Top half of a 24 g toy quadcopter; LEDs inside must shine through. Datum: seam plane z = 0, midway between the rotors, nose toward -y.

- Motors: 6 mm cans at (±25.25, ±25.25), tops at z 5.1, to be centred and kept from rising. Propeller hubs, 3.2 mm, start at z 6.2; blades sweep above z 8.
- Screws 1.4 x 5 come from below at x ±13.7, y -14.7 and 12.7, heads seated at z -4.6. The lower shell has 3.2 mm sockets there, down to z -3.6.
- Button at (0, -7): 5.6 mm, top at z 8.9; its 6.4 mm flange stops at z 7.2. A flat thumb mustn't press it.
- Lamp caps, 3.7 mm bore with a 0.09 mm bead at the mouth, clamp both shells 4.6 to 6.55 mm outboard of each motor axis.
- Guard pegs, nose and charge socket also lie in the seam, as does an LED under each lamp cap, 2 mm wide, 1.25 high and 5.7 to 6.5 mm outboard of the motor axis; match the lower shell's pockets.
- Mark front-left and rear-right pods for propeller A, the others for B.
- Survives a 1.5 m fall. 200,000 a year; moulds without slides.

The light and the volume call for clear ABS, injection moulded, with 1 mm walls. Everything opens up or down, so the mould needs no slides.

Over each can a collar 0.9 mm thick leaves 0.2 mm of play and a 4.2 mm hole for the shaft. Three ribs reach about 0.04 mm into the can's outline; they crush as it enters and centre it.

Four 3 mm bosses reach down to z -3.6 and enter the lower sockets with 0.1 mm a side, so they also align the shells. Their 1.15 mm pilots are 5.2 mm deep, for thread-forming screws.

Half of a 3.76 mm spigot stands on each pod, necked at its root for the cap's bead. The button runs in a 5.9 mm hole inside a ring that ends at z 9, 0.1 mm above it. The mould is gated on the back of that ring. One raised pip marks the A pods, two the B pods.

The model, in build123d:

```python
"""Upper shell."""

import functools
import math
from build123d import *

SEAM = 15  # above the floor
ROTOR_PITCH = 50.5
HULL_Y = -1  # the hull's middle lies ahead of the rotors' middle
WALL = 1
DRAFT = 1.5
UP, DOWN = 1, -1
ROTORS = {"front left": (1, -1, -1, 46), "front right": (-1, -1, 1, 132), "rear right": (-1, 1, -1, 47), "rear left": (1, 1, 1, 133)}
HULL_ROWS = [
    (-3, 27.6, 6.6, 0.27, 9.4, 1.34),
    (0, 24.6, 6.7, 0.36, 9.5, 1.21),
    (3, 21.6, 6.6, 0.46, 9.4, 1.08),
    (6, 18.6, 6.3, 0.55, 9.2, 0.95),
    (9, 15.6, 5.9, 0.63, 8.9, 0.81),
    (12, 12.6, 5.3, 0.67, 8.4, 0.69),
    (15, 9.5, 4.5, 0.76, 7.7, 0.75),
    (18, 6.5, 3.7, 0.87, 6.7, 0.89),
    (21, 4.1, 2.9, 0.95, 5.5, 1),
    (24, 2.8, 2.2, 0.95, 4.5, 1),
    (27, 2.5, 1.9, 0.95, 4, 1),
    (30, 2.6, 2.2, 0.95, 4, 1),
    (32, 2.9, 3.1, 0.9, 4.3, 1),
    (34, 3.4, 5, 0.85, 5, 1),
]
ARM_ROOT = 21  # where the hull runs out into the arm
ARM_END = 1.7  # short of the motor's axis
MOTOR_D = 6
MOTOR_L = 15
MOTOR_TOP, MOTOR_PLAY = 5.1, 0.2  # under the collar
MOTOR_BOTTOM = MOTOR_TOP - MOTOR_L
POD_D, POD_DRAFT, POD_TOP = 8.4, 0.8, 6.2
POD_TOP_R, FOOT_R = 0.6, 1.4
BORE_D, BORE_DRAFT = 6.3, 1  # at the seam
SEAT_D, SEAT_L, SEAT_DRAFT = 5.92, 2.8, 0.6  # the can's seat in the lower shell's foot
CRUSH_D, CRUSH_IN, CRUSH_FROM, CRUSH_RIBS = 0.8, 0.045, 2, 3  # ribs in the pod's head centre the can
COLLAR_HOLE_D = 4.2
GUTTER_D, GUTTER_DEEP = 6.7, 0.7  # the bore's mouth leads the can in, and the lamp's leads round it
KEEL_AT, KEEL_D, KEEL_BOTTOM = 2.85, 4.2, -13.9  # the leads rise in a keel on the pod's inner side
STUB_D = 5.2
STUB_SHOULDER = 4.6
CAP_BORE_D, CAP_FLOOR, CAP_GRIP = 3.7, 6.65, 0.06
CAP_BEAD, CAP_BEAD_L = 0.09, 0.6  # all round, and 5% of the bore, the most that strips off a core; the pod's loads go across the cap, not on the bead
STUB_SPIGOT_END = CAP_FLOOR - 0.1
GUSSET_D, GUSSET_AT, GUSSET_TOP, GUSSET_TAPER = 3.4, 3.7, 5.3, 16  # blends the stub into the pod's head
LAMP_L, LAMP_W, LAMP_H, LAMP_AT, LAMP_PLAY = 2, 1.25, 0.8, 5.7, 0.1  # 0805 chip LED, in a pocket in the spigot's end
LAMP_WAY_W, LAMP_WAY_DEEP = 1.3, 0.5
BARREL_D, BARREL_FRONT, BARREL_BACK = 14.8, -19.8, -5
NOSE_D = 12.4
NOSE_BACK = -17.6
NOSE_FLANGE_D = 13.3
NOSE_FLANGE_T = 1
NOSE_FLATS = 12.7
NOSE_PLAY = 0.08
NOSE_STOP_D = 10.8  # the hole in the wall behind the flange
PANEL_Y = -0.2
PANEL_ROWS = [(3, 12, 25, 3.6), (9.2, 9.4, 21.4, 2.6)]  # height, width, length, corner
PANEL_CROWN = [(-13, 8.7), (0, 8.1), (13, 5.4)]  # y, height
PANEL_EDGE_R = 0.6
PLINTH_OUT, PLINTH_DOWN = 0.5, 1.1  # the step round the panel
VENT_W, VENT_L, VENT_PITCH, VENT_SIDE, VENT_Y = 1.1, 1.9, 3.3, 2.3, 3.3
BUTTON_Y, BUTTON_D, BUTTON_TOP, BUTTON_PLAY = -7, 5.6, 8.9, 0.15
BEZEL_D, BEZEL_TOP = 7.6, 9  # the ring round the button keeps a flat thumb off it
BUTTON_SEAT = 7.2
BUTTON_FLANGE_D = 6.4
PILOT_D = 1.15
PILOT_DEEP = 5.2
BOSS_D = 3
BOSS_DRAFT = 0.6
BOSS_AT = 13.7  # from the hull's middle, in x and in y
STUD_D, STUD_TOP, STUD_DIMPLE_D, STUD_DIMPLE = 2.6, 3.7, 1.2, 0.3  # the rings on the canopy's corners
WELL_D = 3.1
WELL_SEAT = -4.6
SPIGOT_DEEP = 0.5
CELL_Y = -3.3
BAY_W, BAY_L, BAY_BOTTOM, BAY_EDGE_R, BAY_DRAFT = 20, 28.4, -11.2, 2.8, 3
RAMP_FROM, RAMP_ANGLE = -12, 35  # the belly rises toward the nose
TONGUE_END = 15.8
SOCKET_W = 7.5
SOCKET_H = 2.45
SOCKET_FLARE = 0.25
SOCKET_PLAY = 0.2  # round the lips
PIPS = {-1: 1, 1: 2}
PIP_D = 0.9
PIP_H = 0.2
PIP_PITCH = 1.4
POD_PIPS_AT = 2.8
STRUT_ANGLE = 62
PEG_ROWS = [(2.2, 1.6), (3.2, 1.6), (3.8, 0.95), (4.7, 0.95)]  # from the motor's axis, half width
PEG_H = 2.5
PEG_DRAFT = 2
PEG_PLAY = 0.05
PEG_HEADROOM = 0.1


def lean(degrees):
    return math.tan(math.radians(degrees))


def pod_place(sx, sy, z=0):
    """A pod's frame: on the motor's axis, with x pointing outward along the diagonal."""
    return Location((sx * ROTOR_PITCH / 2, sy * ROTOR_PITCH / 2, z), (0, 0, math.degrees(math.atan2(sy, sx))))


CORNERS = [rotor[:2] for rotor in ROTORS.values()]
PODS = [pod_place(sx, sy) for sx, sy in CORNERS]
BOSSES = [(sx * BOSS_AT, HULL_Y + sy * BOSS_AT) for sx, sy in CORNERS]
PEGS = [Rot(0, 0, sy * STRUT_ANGLE) for sy in (1, -1)]  # in a pod's frame


def post(d, z0, z1, draft):
    """A round post or pin, d across at z0, that narrows toward z1."""
    with BuildPart() as part:
        with BuildSketch(Plane.XZ):
            Polygon((0, z0), (d / 2, z0), (d / 2 - abs(z1 - z0) * lean(draft), z1), (0, z1), align=None)
        revolve(axis=Axis.Z)
    return part.part


def hull_row(s):
    """The hull's sizes at any distance, on smooth curves through its rows."""
    last = len(HULL_ROWS) - 1
    k = min(max(sum(row[0] <= s for row in HULL_ROWS) - 1, 0), last - 1)
    before, a, b, after = (HULL_ROWS[min(max(i, 0), last)] for i in range(k - 1, k + 3))
    step = b[0] - a[0]
    t = (s - a[0]) / step
    return [a[i] + (b[i] - a[i]) * t * t * (3 - 2 * t)
            + step * t * (1 - t) * ((1 - t) * (b[i] - before[i]) / (b[0] - before[0]) - t * (after[i] - a[i]) / (after[0] - a[0]))
            for i in range(1, 6)]


def hull_section(s, side, inset, at, aside=0):
    """The arch across the diagonal at row s, set at a distance and to one side."""
    column = 1 if side == UP else 3
    here, back, ahead = hull_row(s), hull_row(s - 0.5), hull_row(s + 0.5)
    steep = [math.hypot(1, q - p) for p, q in zip(back, ahead)]
    half, high, full = here[0] - inset * steep[0], here[column] - inset * steep[column], here[column + 1]
    shoulder = half - full * high * lean(DRAFT) * steep[0]
    poles = [(half, 0), (shoulder, full), (0, (8 - 4 * full) / 3), (-shoulder, full), (-half, 0)]
    poles = [Vector(at, aside + y, side * high * z) for y, z in poles]
    return Wire([Edge.make_bezier(*poles), Edge.make_line(poles[-1], poles[0])])


def arm_axis(sy, share):
    """The middle of the left arm, front or rear, at a share of its length: along the hull's diagonal, and to its left."""
    to_pod = Vector(ROTOR_PITCH / 2, sy * ROTOR_PITCH / 2 - HULL_Y).rotate(Axis.Z, -45 * sy)
    return ARM_ROOT + share * (to_pod.X - ARM_END - ARM_ROOT), to_pod.Y * share * share * (3 - 2 * share)


def arm_form(side, inset, sy, sections=10):
    """From the hull's corner to the left pod, front or rear."""
    steps = [k / sections for k in range(sections + 1)]
    arm = Solid.make_loft([hull_section(ARM_ROOT + t * (HULL_ROWS[-1][0] - ARM_ROOT), side, inset, *arm_axis(sy, t)) for t in steps])
    return arm.rotate(Axis.Z, 45 * sy)


def hull_form(side, inset, sections=12):
    """Four like quarters, each running out into its arm."""
    stations = [HULL_ROWS[0][0] + k * (ARM_ROOT - HULL_ROWS[0][0]) / sections for k in range(sections + 1)]
    with BuildPart() as hull:
        add(Solid.make_loft([hull_section(s, side, inset, s) for s in stations]).rotate(Axis.Z, 45))
        split(bisect_by=Plane.YZ)
        split(bisect_by=Plane.ZX)
        mirror(about=Plane.XZ)
        add([arm_form(side, inset, sy) for sy in (1, -1)])
        mirror(about=Plane.YZ)
    return hull.part.moved(Location((0, HULL_Y, 0)))


def pod_form(side, inset):
    """The pod: a head above the seam; a foot, with the keel for the leads, below."""
    bore = inset == WALL
    end = POD_TOP - inset * (POD_TOP - MOTOR_TOP - MOTOR_PLAY) / WALL if side == UP else inset - SEAM
    edge = (POD_TOP_R if side == UP else FOOT_R) - inset
    with BuildPart() as pod:
        if bore and side == DOWN:
            seat_top = MOTOR_BOTTOM + SEAT_L
            with BuildSketch(Plane.XZ):
                Polygon((0, 0), (0, end), (SEAT_D / 2 + (end - MOTOR_BOTTOM) * lean(SEAT_DRAFT), end), (SEAT_D / 2 + SEAT_L * lean(SEAT_DRAFT), seat_top),
                        (BORE_D / 2 + seat_top * lean(BORE_DRAFT), seat_top + 0.3), (BORE_D / 2 - lean(BORE_DRAFT), -GUTTER_DEEP - 0.3),
                        (GUTTER_D / 2 - GUTTER_DEEP * lean(BORE_DRAFT), -GUTTER_DEEP), (GUTTER_D / 2, 0), align=None)
            revolve(axis=Axis.Z)
        else:
            add(post(BORE_D if bore else POD_D - 2 * inset, 0, end, BORE_DRAFT if bore else POD_DRAFT))
        if edge > 0.2:
            fillet(pod.edges().group_by(Axis.Z)[-1 if side == UP else 0], edge)
        if side == DOWN:
            with Locations((-KEEL_AT, 0)):
                add(post(KEEL_D - 2 * inset, -1, KEEL_BOTTOM + inset, POD_DRAFT))
    return pod.part


def half_round(side, outline):
    """An outline (along x, radius) turned half round the x axis."""
    with BuildPart() as half:
        with BuildSketch():
            Polygon((outline[0][0], 0), *outline, (outline[-1][0], 0), align=None)
        revolve(axis=Axis.X, revolution_arc=180)
        if side == DOWN:
            mirror(about=Plane.XY, mode=Mode.REPLACE)
    return half.part


def bead_outline(r):
    """The step at a lamp cap's mouth, on a seat of that radius: (from the shoulder, radius)."""
    return [(CAP_BEAD_L - 0.15, r - CAP_BEAD), (CAP_BEAD_L, r)]


def stub_form(side):
    """The stub's root, and half of the spigot, with a neck for the cap's bead and a lead-in."""
    r = (CAP_BORE_D + CAP_GRIP) / 2
    return half_round(side, [(2, STUB_D / 2), (STUB_SHOULDER, STUB_D / 2), (STUB_SHOULDER, r - CAP_BEAD), *[(STUB_SHOULDER + x, y) for x, y in bead_outline(r)],
                             (STUB_SPIGOT_END - 0.3, r), (STUB_SPIGOT_END, r - 0.2)])


def barrel_form(side, inset):
    """The round snout that holds the nose; its room is open in front, where it narrows to the nose's seat."""
    r, back, front = BARREL_D / 2 - inset, -BARREL_BACK + inset + (0 if side == UP else 4), -BARREL_FRONT
    if inset == WALL:
        seat, step = NOSE_D / 2 + NOSE_PLAY + 0.03, NOSE_FLANGE_T / 2 - NOSE_BACK
        outline = [(back, r), (step, r), (step, seat), (front + 1, seat)]
    else:
        outline = [(back, r), (front + 1, r)] if inset else [(back, r), (front - 0.3, r), (front, r - 0.3)]
    return half_round(side, outline).rotate(Axis.Z, -90)


def panel_form(inset, down, edge=0):
    """The raised panel on the canopy, drawn in by an inset and its top lowered; the top falls toward the tail."""
    with BuildPart() as panel:
        for z, w, l, r in PANEL_ROWS:
            with BuildSketch(Plane((0, PANEL_Y, z - inset * (z < 5)))):
                RectangleRounded(w - 2 * inset, l - 2 * inset, r - inset)
        loft()
        with BuildSketch(Plane.YZ):
            with BuildLine():
                crown = ThreePointArc([(y, z - down) for y, z in PANEL_CROWN])
                Polyline(crown @ 1, ((crown @ 1).X, 12), ((crown @ 0).X, 12), crown @ 0)
            make_face()
        extrude(amount=BAY_W, both=True, mode=Mode.SUBTRACT)
        if edge:
            fillet(panel.faces().sort_by(Axis.Z)[-1].edges(), edge)
    return panel.part


def bay_form(inset):
    """The cell's bay in the belly."""
    with BuildPart() as bay:
        with BuildSketch(Plane((0, CELL_Y, BAY_BOTTOM + inset))):
            Rectangle(BAY_W - 2 * inset, BAY_L - 2 * inset)
        extrude(amount=-BAY_BOTTOM - inset - 1, taper=-BAY_DRAFT)
        split(bisect_by=Plane(Location((0, RAMP_FROM, BAY_BOTTOM), (-RAMP_ANGLE, 0, 0))).offset(inset))
        fillet(bay.edges() - bay.edges().group_by(Axis.Z)[-1], BAY_EDGE_R - inset)
    return bay.part


@functools.cache
def shell_form(side, inset):
    """Hull, arms, pods, stubs and snout, with the panel above or the bay and the screw wells below."""
    with BuildPart() as form:
        add(hull_form(side, inset))
        with Locations(*PODS):
            add(pod_form(side, inset))
            if not inset:
                add(stub_form(side))
        if side == DOWN:
            add(bay_form(inset))
        elif inset:
            add(panel_form(inset, inset))
        else:
            add([panel_form(0, 0, PANEL_EDGE_R), panel_form(-PLINTH_OUT, PLINTH_DOWN)])
        add(barrel_form(side, inset))
        if side == DOWN:
            with Locations(*BOSSES):
                add(post(WELL_D + 2 * inset + 0.2, BAY_BOTTOM + 2, WELL_SEAT + inset * (1 + SPIGOT_DEEP / WALL), 1), mode=Mode.SUBTRACT)
    return form.part


def dovetail(side, play, high):
    """Half of a guard's peg, or with play its socket, from the seam up or down; x points away from the motor."""
    with BuildPart() as half:
        with BuildSketch():
            Polygon(*[(x, -y) for x, y in PEG_ROWS], *PEG_ROWS[::-1], align=None)
            if play:
                offset(amount=play, kind=Kind.INTERSECTION)
        extrude(amount=side * high, taper=PEG_DRAFT)
    return half.part


def seam_notches(side, more=0):
    """What is sunk into a shell's rim: sockets for the guards' pegs, the lamps and the nose's flange, and the opening for the charge socket."""
    with BuildPart() as notches:
        with Locations(*[pod * peg for pod in PODS for peg in PEGS]):
            add(dovetail(side, PEG_PLAY + more, PEG_H / 2 + PEG_HEADROOM * (side == UP) + more))
        with BuildSketch():  # the lamps' pockets
            with Locations(*[pod * Pos(LAMP_AT + LAMP_H / 2 + 0.05, 0) for pod in PODS]):
                Rectangle(LAMP_H + 0.3 + 2 * more, LAMP_L + 2 * (LAMP_PLAY + more))
        extrude(amount=side * (LAMP_W / 2 + LAMP_PLAY * (side == UP) + more), taper=2 * DRAFT)
        if side == DOWN:
            with BuildSketch():  # the way for their leads flares into the gutter
                way = [(BORE_D / 2 - 0.5, LAMP_WAY_W + 0.3 + more), (GUTTER_D / 2 + 0.6, LAMP_WAY_W / 2 + more), (LAMP_AT + 0.2, LAMP_WAY_W / 2 + more)]
                with Locations(*PODS):
                    Polygon(*[(x, -y) for x, y in way], *way[::-1], align=None)
            extrude(amount=-LAMP_WAY_DEEP - more, taper=2 * DRAFT)
        add(nose_groove(side, NOSE_PLAY + more))
        margin = SOCKET_FLARE + SOCKET_PLAY + more
        reach = margin + (SOCKET_H if side == DOWN else 0)
        with BuildSketch(Plane((0, HULL_Y + TONGUE_END, side * reach))):
            Rectangle(SOCKET_W + 2 * margin, 5)
        extrude(amount=-side * (reach + 0.5), taper=-2 * DRAFT)
    return notches.part


def nose_groove(side, play):
    """Half of the groove for the nose's flange, whose two flats keep it from turning."""
    r = NOSE_FLANGE_D / 2 + play
    with BuildPart() as groove:
        with BuildSketch():
            with Locations((0, NOSE_BACK - NOSE_FLANGE_T / 2)):
                Rectangle(NOSE_FLATS + 2 * play, NOSE_FLANGE_T + play + 2 * r * lean(BORE_DRAFT))
        extrude(amount=side * (r + 0.1), taper=BORE_DRAFT)
        Cylinder(r, 3 * BAY_L, rotation=(90, 0, 0), mode=Mode.INTERSECT)
    return groove.part


def nose_stop(side):
    """The wall across the snout on which the nose's flange bears."""
    with BuildPart() as stop:
        with BuildSketch():
            with Locations((0, NOSE_BACK + NOSE_PLAY + WALL / 2)):
                Rectangle(BARREL_D - 0.4, WALL)
        extrude(amount=side * BARREL_D / 2, taper=-BOSS_DRAFT)
        Cylinder(NOSE_STOP_D / 2, 3 * BAY_L, rotation=(90, 0, 0), mode=Mode.SUBTRACT)
        add(shell_form(side, WALL / 2), mode=Mode.INTERSECT)
    return stop.part


@functools.cache
def make_upper_shell():
    with BuildPart() as boss:
        add(post(BOSS_D, WELL_SEAT + WALL, 2.3, -BOSS_DRAFT))
        add(post(BOSS_D + 0.12, 2.3, STUD_TOP - STUD_DIMPLE - 0.2, 22))  # runs out in the roof
        chamfer(boss.edges().group_by(Axis.Z)[0], 0.3)
    with BuildPart() as gusset:
        with Locations((GUSSET_AT, 0)):
            add(post(GUSSET_D, 0.5, GUSSET_TOP, GUSSET_TAPER))
        split(bisect_by=Plane.YZ.offset(STUB_SHOULDER), keep=Keep.BOTTOM)
    with BuildPart() as shell:
        add(shell_form(UP, 0))
        with Locations(*BOSSES):  # rings over the screw bosses
            add(post(STUD_D, 1.5, STUD_TOP, 3))
            add(post(STUD_DIMPLE_D, STUD_TOP + 0.1, STUD_TOP - STUD_DIMPLE, 20), mode=Mode.SUBTRACT)
        with Locations(*PODS):
            add(gusset.part)
        for pod, (_, _, sense, _) in zip(PODS, ROTORS.values()):  # which propeller goes where
            with Locations(pod * Pos(-POD_PIPS_AT, 0)):
                with GridLocations(0, PIP_PITCH, 1, PIPS[sense]):
                    add(post(PIP_D, POD_TOP - 0.1, POD_TOP + PIP_H, 20))
        with Locations((0, BUTTON_Y)):  # bezel of the button
            add(post(BEZEL_D + 0.4, BEZEL_TOP - 0.8, BEZEL_TOP, 14))
        add(shell_form(UP, WALL), mode=Mode.SUBTRACT)
        add(nose_stop(UP))
        with Locations(*BOSSES):  # screw bosses, which spigot into the lower shell
            add(boss.part)
            add(post(PILOT_D, WELL_SEAT + WALL, WELL_SEAT + WALL + PILOT_DEEP, BOSS_DRAFT), mode=Mode.SUBTRACT)
        with Locations((0, BUTTON_Y)):  # seat and guide of the button
            add(post(BUTTON_FLANGE_D + 0.8, BUTTON_SEAT + 0.9, BUTTON_SEAT, 3))
            add(post(BUTTON_D + 2 * BUTTON_PLAY, BUTTON_SEAT - 1, BUTTON_TOP + 1, 0), mode=Mode.SUBTRACT)
        with Locations(*PODS):  # the shafts turn in the collars
            add(post(COLLAR_HOLE_D, MOTOR_TOP - 1, POD_TOP + 1, 0), mode=Mode.SUBTRACT)
            with PolarLocations(MOTOR_D / 2 - CRUSH_IN + CRUSH_D / 2, CRUSH_RIBS):
                add(post(CRUSH_D, MOTOR_TOP + 2 * MOTOR_PLAY, CRUSH_FROM, SEAT_DRAFT))
        with BuildSketch(Plane.XY.offset(BUTTON_TOP)):  # vents
            with Locations((0, VENT_Y)):
                with GridLocations(2 * VENT_SIDE, VENT_PITCH, 2, 4):
                    SlotOverall(VENT_L, VENT_W, rotation=90)
            with Locations((0, VENT_Y), (0, VENT_Y + VENT_PITCH)):
                SlotOverall(VENT_L, VENT_W, rotation=90)
        extrude(amount=-5, mode=Mode.SUBTRACT)
        add(seam_notches(UP), mode=Mode.SUBTRACT)
    return shell.part


result = make_upper_shell()
```
